Inside a wall-mounted distribution board, the circuits' wires run along two side gutters and must be tied down with cable ties, at two places in each gutter, which makes 4,800 tie points a year. Each tie point stands on the flat steel back of the box, its middle 150 mm from the box's middle and 238 mm from its centre line; the next one in the same gutter is 300 mm away, and the box's side wall is 14.5 mm to one side. It must let a tie pass underneath anywhere along about 180 mm, bear a tug of 20 N at its middle while the wires are dressed, and have no edge that cuts a tie or insulation, in a dry indoor room.

A bridge of round wire does this with one bent piece: ties slip under it anywhere, and it has no sharp edge along its length. I use 4 mm S235 wire, bent, tumbled to take the burr off its ends, welded to the back and powder coated with the box.

The raised part is 190 mm long between its bends' corners and leaves 14 mm underneath for ties. It comes down at 45 degrees to two feet that lie flat on the sheet, each with about 15 mm of straight wire to weld along. Overall it is 254 mm long, which leaves 46 mm to the next bar in the gutter.

The tug sets the wire's size. Taken, on the safe side, as a beam free to tilt at its feet, 218 mm apart, 20 N x 218 / 4 over 6.28 mm³ is 174 MPa, against a yield of 235. By the same sum a 3 mm wire would reach 411 MPa.

The part in FreeCAD (millimetres):

```python
"""Lacing bar. Wire bridge to which the circuits' wires are tied. Origin: on the box's back, between the feet."""

import math

import FreeCAD as App
import Part
from FreeCAD import Vector

LACING_D, LACING_R, LACING_SPAN, LACING_RISE, LACING_FOOT = 4, 6, 190, 14, 18  # wire for cable ties


def both_sides(half):
    """The corners of a symmetric section, from those of its right half."""
    return [(-u, v) for u, v in half[::-1]] + half


def lacing_bar_line():
    low, foot = LACING_D / 2, LACING_SPAN / 2 + LACING_RISE
    return both_sides([(LACING_SPAN / 2, low + LACING_RISE), (foot, low), (foot + LACING_FOOT, low)])


def rounded_path(points, radius):
    """An open wire through the points, with its inner corners rounded."""
    edges = []
    start = points[0]
    for before, corner, after in zip(points, points[1:], points[2:]):
        back = (before - corner).normalize()
        ahead = (after - corner).normalize()
        inward = (back + ahead).normalize()
        half_angle = back.getAngle(ahead) / 2
        setback = radius / math.tan(half_angle)
        arc_start = corner + back * setback
        arc_middle = corner + inward * (radius / math.sin(half_angle) - radius)
        arc_end = corner + ahead * setback
        edges.append(Part.LineSegment(start, arc_start).toShape())
        edges.append(Part.Arc(arc_start, arc_middle, arc_end).toShape())
        start = arc_end
    edges.append(Part.LineSegment(start, points[-1]).toShape())
    return Part.Wire(edges)


line = [Vector(x, 0, z) for x, z in lacing_bar_line()]
path = rounded_path(line, LACING_R)
profile = Part.Wire([Part.makeCircle(LACING_D / 2, line[0], Vector(1, 0, 0))])
bar = path.makePipeShell([profile], True, False)

result = bar
Part.show(result)
```
